This is the fixed half of a knife switch in a toy's battery holder. It must press on the blade every time, for the life of the toy, and pass 0.7 A.

Datum is the axis of the 2 mm rivet that holds it, and the wall's inner face. A rib of 1.8 mm radius stands 0.65 mm out of the wall round that axis, and your part sits on it. A battery spring's eye lies on its other side, under the same rivet. The holder's floor is 7.15 mm below the axis. To the left, a post stands 1.05 mm out of the wall; its near side is 4 mm from the axis.

The blade is 0.4 mm thick and slides flat on the wall. It swings down about a pivot 15.6 mm to the right, at the same height. At its stop it slopes 23.4° up to the left, and its lower edge passes 1.8 mm above the axis, square to the slope.

One rivet only, so see to it that the part can't turn. 30,000 a year.

The blade arrives edge first, flat on the wall, so the contact needs a tongue that it can slide behind and lift.

The part is stamped from 0.25 mm stainless spring steel 301 and nickel plated. A round eye with a 2.1 mm hole sits on the rib. From it an arm runs below and to the right, and carries a tongue 2.2 mm wide, set square to the shut blade.

The tongue leans 7.5° towards the wall, so its crest almost touches it. The blade lifts it by about 0.38 mm. The tongue is free from the foot of the slot beside the eye, a 5.6 mm lever, which gives 3.6 N at most, as the arm twists a little too. The root then sees up to 880 MPa, so the strip must be in hard spring temper. The tip bends back by 45° from the wall as a lead-in.

The arm's foot runs level, about 0.25 mm above the floor, and ends in a heel 3.1 mm to each side of the axis. If the blade drags the contact round as it shuts, the right heel lands there and stops it, with no second rivet. As the blade opens, it drags the other way, and the left heel lands. Without that heel only the rivet's grip would hold the contact then, and that grip slackens as the plastic wall creeps. The heels let it turn by 5° at most either way: the blade still lifts the tongue, and the part clears the post by 0.2 mm.

The model, in CadQuery:

```python
"""Switch contact. The tongue leans up to the wall (+z), so that the blade always has to lift it; its tip flares as a lead-in.

The origin is on the rivet's axis, on the face that takes the spring's eye, 0.9 from the wall. x runs along the shut blade, 23.4 degrees up to the left.
"""

import math

import cadquery as cq

RIVET_HOLE = 2.1
CONTACT_T, CONTACT_EYE_R, CONTACT_ARM = 0.25, 2.8, (-5.1, -3.3)
LEFT_HEEL = (0.1, -7.57)  # level with the arm's right heel, close over the floor, which stops the part whichever way the blade drags it round
TONGUE_X, TONGUE_W, TONGUE_ROOT = -5.6, 2.2, -2.7
TONGUE_L, TONGUE_SET, FLARE_L, FLARE_ANGLE, CONTACT_BEND_R = 4.6, 7.5, 0.4, 52.5, 1.5


def polar(centre, r, angle):
    """The point at this distance and angle from the centre."""
    a = math.radians(angle)
    return (centre[0] + r * math.cos(a), centre[1] + r * math.sin(a))


def contact_base():
    """The flat part of the switch contact: its eye, and the arm that carries the tongue."""
    slot_foot = [(-CONTACT_EYE_R, CONTACT_ARM[1]), (TONGUE_X + TONGUE_W, CONTACT_ARM[1])]
    outline = [(TONGUE_X, CONTACT_ARM[0]), LEFT_HEEL, (CONTACT_EYE_R, -CONTACT_EYE_R), (CONTACT_EYE_R, 0), (-CONTACT_EYE_R, 0), *slot_foot,
               (TONGUE_X + TONGUE_W, TONGUE_ROOT), (TONGUE_X, TONGUE_ROOT)]
    foot_box = cq.selectors.BoxSelector(
        (TONGUE_X + TONGUE_W - 0.1, CONTACT_ARM[1] - 0.1, 0),
        (-CONTACT_EYE_R + 0.1, CONTACT_ARM[1] + 0.1, CONTACT_T),
    )
    return (
        cq.Workplane("XY")
        .polyline(outline).close()
        .extrude(CONTACT_T)
        .edges("|Z").edges(foot_box).fillet(CONTACT_T)
        .union(cq.Workplane("XY").circle(CONTACT_EYE_R).extrude(CONTACT_T))
        .cut(cq.Workplane("XY").circle(RIVET_HOLE / 2).extrude(CONTACT_T))
    )


def contact_tongue():
    """The tongue: a bend at the root, a straight leaf, and a crest that turns down into the flare."""
    inner_r, outer_r = CONTACT_BEND_R, CONTACT_BEND_R + CONTACT_T
    flare = TONGUE_SET - FLARE_ANGLE
    root = (TONGUE_ROOT, outer_r)
    crest = polar(polar(root, inner_r + outer_r, TONGUE_SET - 90), TONGUE_L, TONGUE_SET)
    mid_root = TONGUE_SET / 2 - 90
    mid_crest = TONGUE_SET - FLARE_ANGLE / 2 + 90
    return (
        cq.Workplane("YZ", origin=(TONGUE_X, 0, 0))
        .moveTo(TONGUE_ROOT, 0)
        .threePointArc(polar(root, outer_r, mid_root), polar(root, outer_r, TONGUE_SET - 90))
        .lineTo(*polar(crest, inner_r, TONGUE_SET + 90))
        .threePointArc(polar(crest, inner_r, mid_crest), polar(crest, inner_r, flare + 90))
        .polarLine(FLARE_L, flare)
        .polarLine(CONTACT_T, flare + 90)
        .lineTo(*polar(crest, outer_r, flare + 90))
        .threePointArc(polar(crest, outer_r, mid_crest), polar(crest, outer_r, TONGUE_SET + 90))
        .lineTo(*polar(root, inner_r, TONGUE_SET - 90))
        .threePointArc(polar(root, inner_r, mid_root), (TONGUE_ROOT, CONTACT_T))
        .close()
        .extrude(TONGUE_W)
    )


result = contact_base().union(contact_tongue())
```
